Chassis of a panning camera head, 300 a year: it carries 1.2 kg under a hood and takes a 55 N pull 146 mm up. From the pan axis at its underside (x aft, y right, z up, mm), a 57 mm hub with 42 mm bearings stands on it round a 33 mm spindle, with four M3 screws at 45 degrees and two 3 mm dowels at ±y on a 49.5 circle; the pan servo has M2.5 screws at 36 and 76, ±11, and its gear distance matters. A camera cradle tilts about y at x -91, z 66, between an 18 mm servo horn (left) and a 12 mm bearing (right), seated at y ±44, that servo's screws being at x -102 and -80, z 35 and 75; M4 screws hold the hood at -53 and 75, ±50, the chin at -56, 39 and 75, -28, and an end stop at -42.5, 0 that meets 4 N m.

One folded sheet can hold both axes in place: a flat plate, 146 × 118 mm, with a strip running forward whose ends fold up as a yoke. I use 3.04 mm aluminium 5052-H32, laser cut and bent.

The pull makes 8 N m. Even if the weakest section, across the spindle's hole and the dowels, took it all without help from the hub, it would see about 73 MPa. The stop screw meets 4 N m / 42.5 mm = 94 N.

The spindle's hole is 39 mm: it clears the spindle, and its rim still carries the lower bearing's outer ring.

Gear distance rests on the dowels. One sits in a reamed hole, the other in a milled slot that points at the first, so that their spacing may stray while the hub can't turn or shift. The right leg's bearing seat is reamed after bending, and the left leg has a 19.5 mm hole for the horn.

CAD program (FreeCAD, mm):

```python
"""Head plate."""

import math
import FreeCAD as App
import Part
from FreeCAD import Vector

SIDES = (-1, 1)


def grid(dx, dy, x=0, y=0):
    """The four corners of a hole pattern."""
    return [(x + i * dx / 2, y + j * dy / 2) for i in SIDES for j in SIDES]


def circle(d, count, start=0, x=0, y=0):
    """The places on a bolt circle."""
    turns = [math.radians(start + 360 * k / count) for k in range(count)]
    return [(x + d / 2 * math.cos(t), y + d / 2 * math.sin(t)) for t in turns]


NECK_X = 23
NECK_TOP = 1146
LENS_Z = 1220
SHEET = 3.04
PAN_STOP_R = 42.5
HEAD_Z = NECK_TOP + 8
HUB_PCD = 49.5
DOWEL_D = 3
DOWELS, DOWEL_HOLE, DOWEL_SLOT = circle(HUB_PCD, 2, 90, NECK_X), DOWEL_D + 0.02, 4.5
MODULE = 1
GEAR_TEETH = 54
PINION_TEETH = 36
PINION_X = NECK_X + MODULE * (GEAR_TEETH + PINION_TEETH) / 2
SERVO_HOLES = grid(40, 22, 11)
HORN_D = 18
TILT_X = -68
YOKE_Y = 44
TILT_SEAT = 11.99
RIB_X, RIB_Y = (-30, 98), 50
HOOD_SCREWS = [(x, side * RIB_Y) for x in RIB_X for side in SIDES]
CHIN_SCREWS = [(-33, 39), (98, -28)]


def block(x, y, z):
    """A box between the given limits."""
    return Part.makeBox(x[1] - x[0], y[1] - y[0], z[1] - z[0], Vector(x[0], y[0], z[0]))


def trough(x, y, z, r):
    """A block from -y to y, with its two lower edges along X rounded."""
    body = block(x, (-y, y), z)
    edges = [e for e in body.Edges
             if abs(e.CenterOfMass.z - z[0]) < 1e-3 and abs(e.CenterOfMass.y) > y / 2]
    return body.makeFillet(r, edges)


def folded(t, x, y, top):
    """A sheet bent up at both sides, y to its outside; the usual inside radius is one thickness."""
    return trough(x, y, (0, top), 2 * t).cut(trough(x, y - t, (t, top), t))


def rounded(w, h, r, t, x=0, y=0):
    """A plate with round corners."""
    plate = block((x - w / 2, x + w / 2), (y - h / 2, y + h / 2), (0, t))
    return plate.makeFillet(r, [e for e in plate.Edges if abs(e.CenterOfMass.z - t / 2) < 1e-3])


def holes(table, depth):
    """The tools for round holes, from a table of diameter: places."""
    return Part.makeCompound([Part.makeCylinder(d / 2, depth, Vector(x, y, 0))
                              for d, places in table.items() for x, y in places])


def head_plate_blank():
    """The head's chassis, with the tilt yoke folded up at its front. The origin lies in its underside, 23 ahead of the pan axis."""
    axis = LENS_Z - HEAD_Z
    plate = folded(SHEET, (TILT_X - 17, TILT_X + 17), YOKE_Y, axis + 17)
    plate = plate.multiFuse([
        block((TILT_X, RIB_X[0]), (-34, 34), (0, SHEET)),
        rounded(RIB_X[1] - RIB_X[0] + 18, 2 * RIB_Y + 18, 9, SHEET, sum(RIB_X) / 2),
    ]).removeSplitter()
    plate = plate.cut(holes({39: [(NECK_X, 0)], 3.4: circle(HUB_PCD, 4, 45, NECK_X), 4.5: [*HOOD_SCREWS, *CHIN_SCREWS, (NECK_X - PAN_STOP_R, 0)],
                             DOWEL_HOLE: DOWELS[:1], 2.5: [(PINION_X + x, y) for x, y in SERVO_HOLES]}, SHEET))
    servo = holes({HORN_D + 1.5: [(TILT_X, axis)], 2.5: [(TILT_X + y, axis - x) for x, y in SERVO_HOLES]}, YOKE_Y)
    plate = plate.cut(servo.rotated(Vector(0, 0, 0), Vector(1, 0, 0), 90))
    return plate.cut(Part.makeCylinder(TILT_SEAT / 2, YOKE_Y, Vector(TILT_X, 0, axis), Vector(0, 1, 0)))  # MF126 bearing


def dowel_slot():
    x, y = DOWELS[1]
    r, end = DOWEL_HOLE / 2, DOWEL_SLOT / 2
    s = end - r
    a, b = Vector(x + r, y - s, 0), Vector(x + r, y + s, 0)
    c, d = Vector(x - r, y + s, 0), Vector(x - r, y - s, 0)
    outline = Part.Wire([
        Part.LineSegment(a, b).toShape(),
        Part.Arc(b, Vector(x, y + end, 0), c).toShape(),
        Part.LineSegment(c, d).toShape(),
        Part.Arc(d, Vector(x, y - end, 0), a).toShape(),
    ])
    return Part.Face(outline).extrude(Vector(0, 0, SHEET))


result = head_plate_blank().cut(dowel_slot()).removeSplitter()
Part.show(result)
```
